- Guides the moving spring seat inside a balancer's can.
- The seat is steel and has a band 176 mm across and 14 mm wide, which ends at a shoulder of 184 mm.
- The can is honed steel, 188.5 mm H8.
- Stroke 240 mm, up to 0.4 m/s, several times a minute over two shifts.
- Side load: 800 N assumed, 5% of the spring force.
- Greased at service; no other care between hires.
- The seat must neither touch the can nor jam if the rod tilts slightly.
- 300 a year.

Steel sliding on steel would score the honed can, which is the dear part. The wearing part should be the small ring, so it is phosphor bronze, turned from spun-cast tube; solid bar would be nearly all waste.

The ring fills the 14 mm band and is bored 0.08 mm under its size, so it is pressed on and needs no screws.

Outside it is turned to 188.2 mm, and the press fit stretches it to about 188.28 mm. The 0.22 mm of play that is left lets the short ring tilt a little with the rod, yet the 184 mm shoulder stays 2 mm from the can. Chamfers of 1 mm on every edge lead it in and keep it from scraping off the grease.

Pressure is low: between the chamfers, 800 N / (188 x 12 mm) = 0.35 MPa.

The part in FreeCAD (millimetres):

```python
"""Seat bush."""

import math

import FreeCAD as App
import Part
from FreeCAD import Vector

LEAD_IN = 1
PRESS = 0.08
RUN = 0.1
CAN_BORE = 188.5
SEAT_BAND = (176, 14)
SEAT_BUSH_D = CAN_BORE - 3 * RUN


def broken(outline, *which, size=LEAD_IN):
    """An outline of corners (diameter, z) with a chamfer at the corners of these numbers."""
    result = []
    for k, (d, z) in enumerate(outline):
        if k not in which:
            result.append((d, z))
            continue
        for e, w in (outline[k - 1], outline[(k + 1) % len(outline)]):
            run = math.hypot((e - d) / 2, w - z)
            result.append((d + (e - d) * size / run, z + (w - z) * size / run))
    return result


def bush_outline(bore_d, outer, z0, z1, size=0.5):
    return broken([(bore_d, z0), (outer, z0), (outer, z1), (bore_d, z1)], 0, 1, 2, 3, size=size)


SEAT_BUSH = bush_outline(SEAT_BAND[0] - PRESS, SEAT_BUSH_D, 0, SEAT_BAND[1], size=1)
outline = SEAT_BUSH

points = [Vector(d / 2, 0, z) for d, z in outline]
profile = Part.Face(Part.makePolygon(points + points[:1]))
piece = profile.revolve(Vector(0, 0, 0), Vector(0, 0, 1), 360)

result = piece
Part.show(result)
```
